- One of two parallel main members of the beam that carries a turning welding table.
- Datum: mid-length of the beam. The beam is 550 wide over both members.
- Supports: a seat pad under each end, centred 890 from the middle.
- The arms' inner faces stand 968 from the middle. A 6 mm plate closes each end.
- Five cross members are welded between the two main ones, and a deck on top.
- Worst load: 13 kN down at the middle, when the work sits to one side. The tilt also turns the beam on edge and upside down. It is driven from one end only, so up to 2,600 N m, held steadily, twists the beam as well.
- Stress under 120 MPa and sag under 2.5 mm, without counting on the deck.
- The welded beam goes through a stress-relief furnace.
- 60 a year.

The beam is loaded from every side as it tilts, so a square hollow section suits it better than a channel or an I-beam. It is also stiff in torsion and gives flat faces for the cross members and deck.

I take 100 × 100 × 8 in S235. Over 1,780 mm, 13 kN at the middle gives 13,000 × 1,780 / 4 = 5.8 kN m. With a section modulus of about 78,600 mm³ that is 74 MPa, and the sag is about 1.9 mm. Twist comes on top; the 46 MPa left under the limit is for that, and a load test must confirm it.

The tube is sawn to 1,888 mm. With both end plates the beam is 1,900 long, which leaves 18 mm to each arm for lowering it in.

The end plates would seal the tube, and trapped air would expand in the furnace. One 6 mm hole in the underside vents it. At mid-length bending is greatest, and a small round hole about triples the stress at its edge: 3 × 74 = 222 MPa before any twist, which is 102 MPa over the limit. So the hole is 700 mm from mid-length, clear of the seat pad. Bending there gives 6,500 × 190 / 78,600 = 15.7 MPa, or 47 MPa at the hole's edge. Twist comes on top, so the load test must still watch it.

CAD program (build123d, mm):

```python
"""Beam tube."""

from build123d import *

VENT_D = 6  # in closed hollows
VENT_X = 700  # from mid-length, where bending is greatest
TUBE_WALL, TUBE_R = 8, 12
END_T = 6  # plates that close the tubes
BEAM_L = 1900
BEAM_TUBE = 100
BEAM_TUBE_L = BEAM_L - 2 * END_T


def at_height(points, z):
    return [(x, y, z) for x, y in points]


def drill(points, z, d, depth=None):
    with Locations(*at_height(points, z)):
        Hole(d / 2, depth)


def tube(width, height, length):
    """Rectangular hollow section along X, centred."""
    with BuildPart() as part:
        with BuildSketch(Plane.YZ):
            RectangleRounded(width, height, TUBE_R)
            RectangleRounded(width - 2 * TUBE_WALL, height - 2 * TUBE_WALL, TUBE_R - TUBE_WALL, mode=Mode.SUBTRACT)
        extrude(amount=length / 2, both=True)
    return part.part


with BuildPart() as part:
    add(tube(BEAM_TUBE, BEAM_TUBE, BEAM_TUBE_L))
    drill([(VENT_X, 0)], -BEAM_TUBE / 2, VENT_D, 2 * TUBE_WALL)

result = part.part
```
